For calibration, a gas sensor must come out through the back of a patrol robot's hollow mast; this part closes the opening and holds the sensor. The opening is 68 x 90 mm, in a face that is flat for 89.5 mm between its bends. From its centre, the mast has M4 threads at x ±28 and 55 mm above and below. The 140 g sensor hangs inside on two 50 mm posts with M4 threads, at x ±25 on the centre line, and its far end presses a 6 mm sponge gasket into a gap of 4.5 mm. It stands in the rain, and 60 are made each year.

The load is only a soft gasket and 140 g, so a flat plate is enough: 1.52 mm 5052, laser-cut, with no bends.

At 84 x 126 mm it laps the opening by 8 mm at the sides and 18 mm at top and bottom, where the mast's screws sit, and stays about 2.7 mm inside the flat face at each side. The corners are rounded to 6 mm and the laser-cut edges are deburred, so that nobody is cut while handling it.

All six holes are 4.5 mm. Two hold the sensor's posts and four hold the plate, so four screws bring out plate and sensor together. The plate's thickness doesn't change the gasket's squeeze, as the posts stand on its inner face, which lies on the mast.

Metal on metal alone doesn't keep the rain out: water that runs down the back creeps in behind a bare plate, and on down inside the mast. So once the plate is screwed down, its top edge and both sides get a bead of butyl sealant, scraped off before each calibration and renewed after it; the bottom edge stays open as a drain. Each of the six screws gets a dab of it under its head whenever it goes in, as water creeps in through the 4.5 mm holes too. Silicone won't do, as its vapour can poison the gas sensor, and a foam strip under the plate would take squeeze from the sensor's gasket.

The model, in build123d:

```python
"""Sensor hatch. Carries the gas sensor on two posts, and presses its gasket round the mast's inlet; four screws bring it out for calibration."""

from build123d import *

SKIN = 1.52
CLEAR = {3: 3.4, 4: 4.5, 5: 5.5, 6: 6.6, 8: 9, 10: 11}
SIDES = (-1, 1)
GAS_SCREWS = 50
GAS_HATCH = (84, 126)
GAS_HATCH_SCREWS = (56, 110)
gas_holes, gas_hatch_holes = [Pos(s * GAS_SCREWS / 2, 0) for s in SIDES], [Pos(s * GAS_HATCH_SCREWS[0] / 2, t * GAS_HATCH_SCREWS[1] / 2) for s in SIDES for t in SIDES]

# Once it is screwed down, butyl sealant closes its top edge and both sides; the bottom edge stays open as a drain. Each screw has a dab under its head
with BuildPart() as plate:
    with BuildSketch():
        RectangleRounded(*GAS_HATCH, 6)
        with Locations(*gas_holes, *gas_hatch_holes):
            Circle(CLEAR[4] / 2, mode=Mode.SUBTRACT)
    extrude(amount=SKIN)

result = plate.part
```
